Design the lid under a drone's motor mount. From the motor's axis, x outward, the mount's underside is 40 mm wide at x = -48, 48 mm wide from x = -27 to 44, and has M3 threads at (42.5, ±20.5), in 9 mm round posts, and at (-41, ±14). Straight behind x = -48 the mount's 35 mm round tube collar reaches 4 mm below the underside. The arm rises 4.5° outward, and vents in the mount's sides can let water in. A speed controller of 60 g, 50 x 32 mm and centred at x = 10, lies on the lid inside and sheds about 17 W. On four of the six arms a spray nozzle hangs below, centred at x = -30, from two M3 threads 21 mm apart along x. Downwash and spray drift pass underneath; 1,800 lids are needed a year.

The lid is also the controller's heat sink, so it has to be metal. I cut it by laser from 2 mm 5052-H32, which resists the wet, takes anodising and needs no forming. The controller's 17 W spread through the sheet into the downwash.

Its outline follows the mount's underside, including the round posts at the outer corners, so no edge stands out to catch a hose. At the inner end the edge stops at x = -47.5, 0.5 mm short of the collar. At x = -48 it would butt against the collar with no gap, and the screw holes give only 0.2 mm of play, which milling and laser cutting can use up between them. Four 3.4 mm holes match the mount's threads.

Two more holes at x = -40.5 and -19.5 carry the nozzle. Their screws enter from inside. The nearer head, 5.5 mm across, ends at x = -16.75 and clears the controller, which begins at x = -15.

All six lids have the nozzle holes. On the two arms without a nozzle they stay open and let water out, and the workshop stocks one shape. On the four spray arms the nozzle closes them, and with no other drain water could stand 4 mm deep at the low inner end, up to the wires' bore, and reach the controller. So every lid also has two 5 mm drain holes at (-20, ±17). They clear the controller and the nozzle's 28 mm flange, and the puddle they leave, under 2 mm deep, ends short of the controller.

The model, in FreeCAD:

```python
"""Mount cover."""

import math
import FreeCAD as App
import Part
from FreeCAD import Vector

CLEAR = {3: 3.4, 4: 4.5}
R_LARGE = 4.2
MOUNT_W = 48
MOUNT_END = 44
TAPER_FROM, MOUNT_BACK, MOUNT_BACK_W = -27, -48, 40
POST_X, POST_Y, POST_R = 42.5, 20.5, 4.5
COVER_SCREWS = [(x, s * y) for x, y in ((POST_X, POST_Y), (-41, 14)) for s in (1, -1)]
COVER_T = 2
NOZZLE_X = -30
STEM_SCREW_R = 10.5
COLLAR_GAP = 0.5  # the inner edge stops short of the mount's collar
DRAIN_D, DRAINS = 5, [(-20, 17), (-20, -17)]  # clear of the controller and the nozzle's flange


def bore(d, start, end, x, y):
    """A cylinder between two heights, to be cut at x, y."""
    return Part.makeCylinder(d / 2, end - start, Vector(x, y, start))


def blend(centre, flat, post):
    """The fillet arc from a straight side to a post, and its end on the post."""
    touch = centre + (post - centre).normalize() * R_LARGE
    middle = centre + (flat + touch - centre * 2).normalize() * R_LARGE
    return Part.Arc(flat, middle, touch).toShape(), touch


def mount_plan():
    halves, backs, fronts = [], [], []
    reach = POST_R + R_LARGE
    side_y = MOUNT_W / 2 + R_LARGE
    side_x = POST_X - math.sqrt(reach**2 - (side_y - POST_Y) ** 2)
    end_x = MOUNT_END + R_LARGE
    end_y = POST_Y - math.sqrt(reach**2 - (end_x - POST_X) ** 2)
    for s in (-1, 1):
        back = Vector(MOUNT_BACK, s * MOUNT_BACK_W / 2, 0)
        taper = Vector(TAPER_FROM, s * MOUNT_W / 2, 0)
        side = Vector(side_x, s * MOUNT_W / 2, 0)
        front = Vector(MOUNT_END, s * end_y, 0)
        post = Vector(POST_X, s * POST_Y, 0)
        side_arc, side_touch = blend(Vector(side_x, s * side_y, 0), side, post)
        end_arc, end_touch = blend(Vector(end_x, s * end_y, 0), front, post)
        outer = post + Vector(1, s, 0).normalize() * POST_R
        halves.append([
            Part.LineSegment(back, taper).toShape(),
            Part.LineSegment(taper, side).toShape(),
            side_arc,
            Part.Arc(side_touch, outer, end_touch).toShape(),
            end_arc,
        ])
        backs.append(back)
        fronts.append(front)
    front_edge = Part.LineSegment(fronts[0], fronts[1]).toShape()
    back_edge = Part.LineSegment(backs[1], backs[0]).toShape()
    return Part.Face(Part.Wire(halves[0] + [front_edge] + halves[1][::-1] + [back_edge]))


cover = mount_plan().extrude(Vector(0, 0, COVER_T))
cover = cover.cut(Part.makeBox(2 * COLLAR_GAP, MOUNT_W, COVER_T, Vector(MOUNT_BACK - COLLAR_GAP, -MOUNT_W / 2, 0)))
for x, y in COVER_SCREWS + [(NOZZLE_X - STEM_SCREW_R, 0), (NOZZLE_X + STEM_SCREW_R, 0)]:
    cover = cover.cut(bore(CLEAR[3], 0, COVER_T, x, y))
for x, y in DRAINS:
    cover = cover.cut(bore(DRAIN_D, 0, COVER_T, x, y))

result = cover
Part.show(result)
```
